A spur pinion in the robot's forearm drive slides on a splined shaft and has to be kept from walking off the end. An M16 × 35 socket screw goes into the shaft's end for that; you design what lies under its head.

Datum is the pinion's front face. The shaft ends 1 mm behind it. The splines' slots in the pinion reach out to 61 mm diameter, and the tooth roots begin at 166 mm. The housing wall is 57 mm ahead of the face, and the screw's head is 24 mm across and 16 mm high.

Straight teeth give no steady thrust, so allow 1 kN for shocks. It runs in gear grease. One a year.

This is a thick washer, cut by laser from S355 and blackened, since paint would flake into the grease.

Its outside is 76 mm. That puts a ring about 7.5 mm wide on solid pinion outside the splines' slots, and stays far inside the teeth. Because the shaft stops 1 mm short, the washer bears on the pinion and not on the shaft. The hole is 17.5 mm, the usual clearance for M16.

The screw's own pull bends the disc between its head and the slots' edge, far more than the 1 kN does. I therefore limit that pull to 10 kN and secure the thread with threadlocker: 10,000 / (π × 24) × 18.5 = 2,450 Nmm per mm of width, and 6 × 2,450 / 8² = 230 MPa at 8 mm thickness. The screw keeps 26 mm of thread in the shaft. Washer and head together stand 24 mm ahead of the pinion, with 33 mm left to the wall.

The part in build123d (millimetres):

```python
"""Pinion washer. The pinion's front face is z = -190, and the washer lies ahead of it, toward -z."""

import math
from build123d import *

X, Y, Z = Vector(1, 0, 0), Vector(0, 1, 0), Vector(0, 0, 1)
HERE = Location()


def disc(d, at=(0, 0)):
    return Face(Wire.make_circle(d / 2, Plane(origin=(*at, 0))))


def on(axis, at):
    """The sketch plane across an axis: across x it takes (y, z), across y (x, z), across z (x, y)."""
    return {"x": Plane.YZ.offset(at), "y": Plane.XZ.offset(-at), "z": Plane.XY.offset(at)}[axis]


def slab(face, axis, start, end, mode=Mode.ADD, at=HERE):
    """Extrudes a face along an axis, from start to end."""
    way = (at * Location({"x": X, "y": Y, "z": Z}[axis])).position - at.position
    extrude(at * (on(axis, start) * face), amount=abs(end - start), dir=way * math.copysign(1, end - start), mode=mode)


BARREL_FRONT = -265
GEAR_Y = BARREL_FRONT + 75

with BuildPart() as washer:
    slab(disc(76) - disc(17.5), "z", GEAR_Y - 8, GEAR_Y)

result = washer.part
```
